Behind each shin of a walking robot two 7 mm cables come down from the ankle motors and are joined by a crimped splice. I want one part that grips both cables, so that no pull reaches the splice, and covers it.

The shin's rear face is flat and 36 mm wide. It has two M3 threads, 9 deep, on its middle line, the lower one 40 mm below the upper. Take the upper one as datum. The cables lie against the shin, 8 mm either side of the middle, and arrive from above. Allow 10 deep, 22 wide and 24 high for the splice. Push rods work on both sides, and their ends come within 16 mm of the middle line when the foot rolls, so stay within 15 mm of it. The heel swings up to 58 mm below the datum. It sees dust and knocks but no rain. We need 100 a year.

The part is a lid that closes against the shin, so the shin itself forms the other half of the clamp. It is printed in PA12: the shape is small, hollow and open on one side, and 100 a year wouldn't pay for a mould.

Two channels run down from the top edge, 8 mm either side of the middle. They are 6.8 mm wide and 6.7 deep for 7 mm cables, so the screws squeeze the sheaths by 0.3 mm against the shin. That alone is too little: a print can come out 0.3 mm too deep, and then nothing is gripped. So each channel has a rib across its floor, level with the upper screw, 2 mm wide and 0.5 high. It bites by 0.8 mm, and still by 0.3 mm in such a print on a cable that is 0.2 thin. Below them a room 11 deep, 24 wide and 26 high holds the splice.

The box is 27 mm wide, which leaves 2.5 mm to the rods' ends at their closest, and ends 47 mm below the datum, 11 above the heel's highest point. It stands at most 19 mm off the shin and tapers toward both ends. The M3 screws pass between and below the cables. Their heads sit deep on 3 mm of nylon, where nothing can snag them.

The model, in FreeCAD:

```python
"""Calf box. Clamps both ankle drives' leads behind the shin, and covers their crimped splice.

Drawn from the knee's axis, with x backward and z up. The shin's rear face is at x = 24, and the upper screw, the brief's datum, at z = -229.
"""

import FreeCAD as App
import Part
from FreeCAD import Vector

LEFT, RIGHT = -1, 1
CLEAR = {2: 2.2, 2.5: 2.9, 3: 3.4, 4: 4.5, 5: 5.5, 6: 6.6}
LEG_CABLE = 7
JUNCTION_Z, JUNCTION_X = (-276, -222), 24
JUNCTION_LEAD = (JUNCTION_X + LEG_CABLE / 2 - 0.2, 8)  # the box squeezes each lead against the shin
JUNCTION_RIB = (2, 0.5)  # width and height; it grips even if the channel is printed 0.3 too deep


def block(x0, x1, y0, y1, z0, z1):
    return Part.makeBox(x1 - x0, y1 - y0, z1 - z0, Vector(x0, y0, z0))


def round_edge(shape, x, z, radius):
    """Rounds the edge along y that passes through x and z."""
    edges = [e for e in shape.Edges if all(abs(v.X - x) < 1e-4 and abs(v.Z - z) < 1e-4 for v in e.Vertexes)]
    return shape.makeFillet(radius, edges)


def slot(a, b, width):
    """The face of a slot whose round ends are centred on a and b, in a plane of constant z."""
    along = (b - a).normalize() * (width / 2)
    across = Vector(-along.y, along.x, 0)
    return Part.Face(Part.Wire([
        Part.Arc(b - across, b + along, b + across).toShape(),
        Part.LineSegment(b + across, a + across).toShape(),
        Part.Arc(a + across, a - along, a - across).toShape(),
        Part.LineSegment(a - across, b - across).toShape(),
    ]))


def holes(points, d, start, end):
    """Cylinders along x, at points (y, z)."""
    return [Part.makeCylinder(d / 2, end - start, Vector(start, y, z), Vector(1, 0, 0)) for y, z in points]


JUNCTION_SCREWS = [(0, JUNCTION_Z[0] + 7), (0, JUNCTION_Z[1] - 7)]

low, high = JUNCTION_Z
profile = [(JUNCTION_X, low), (JUNCTION_X + 6, low), (JUNCTION_X + 19, low + 22), (JUNCTION_X + 10, high), (JUNCTION_X, high)]
side = Part.Face(Part.makePolygon([Vector(x, -13.5, z) for x, z in profile + profile[:1]]))
box = side.extrude(Vector(0, 27, 0))
box = round_edge(box, JUNCTION_X + 19, low + 22, 4)
box = round_edge(box, JUNCTION_X + 10, high, 2)

box = box.cut(block(JUNCTION_X, JUNCTION_X + 11, -12, 12, low + 14, high - 14))
for side in (LEFT, RIGHT):
    y = side * JUNCTION_LEAD[1]
    channel = slot(Vector(JUNCTION_X, y, high - 15), Vector(JUNCTION_LEAD[0], y, high - 15), LEG_CABLE - 0.2)
    box = box.cut(channel.extrude(Vector(0, 0, 15)))

floor, level, (wide, tall) = JUNCTION_LEAD[0] + LEG_CABLE / 2 - 0.1, JUNCTION_SCREWS[1][1], JUNCTION_RIB
for side in (LEFT, RIGHT):
    y = side * JUNCTION_LEAD[1]
    box = box.fuse(block(floor - tall, floor + 1, y - 3, y + 3, level - wide / 2, level + wide / 2))  # a rib across each channel's floor
box = box.removeSplitter()

for hole in holes(JUNCTION_SCREWS, CLEAR[3], JUNCTION_X, JUNCTION_X + 20):
    box = box.cut(hole)
for hole in holes(JUNCTION_SCREWS, 6.5, JUNCTION_X + 3, JUNCTION_X + 20):
    box = box.cut(hole)

result = box.removeSplitter()
Part.show(result)
```
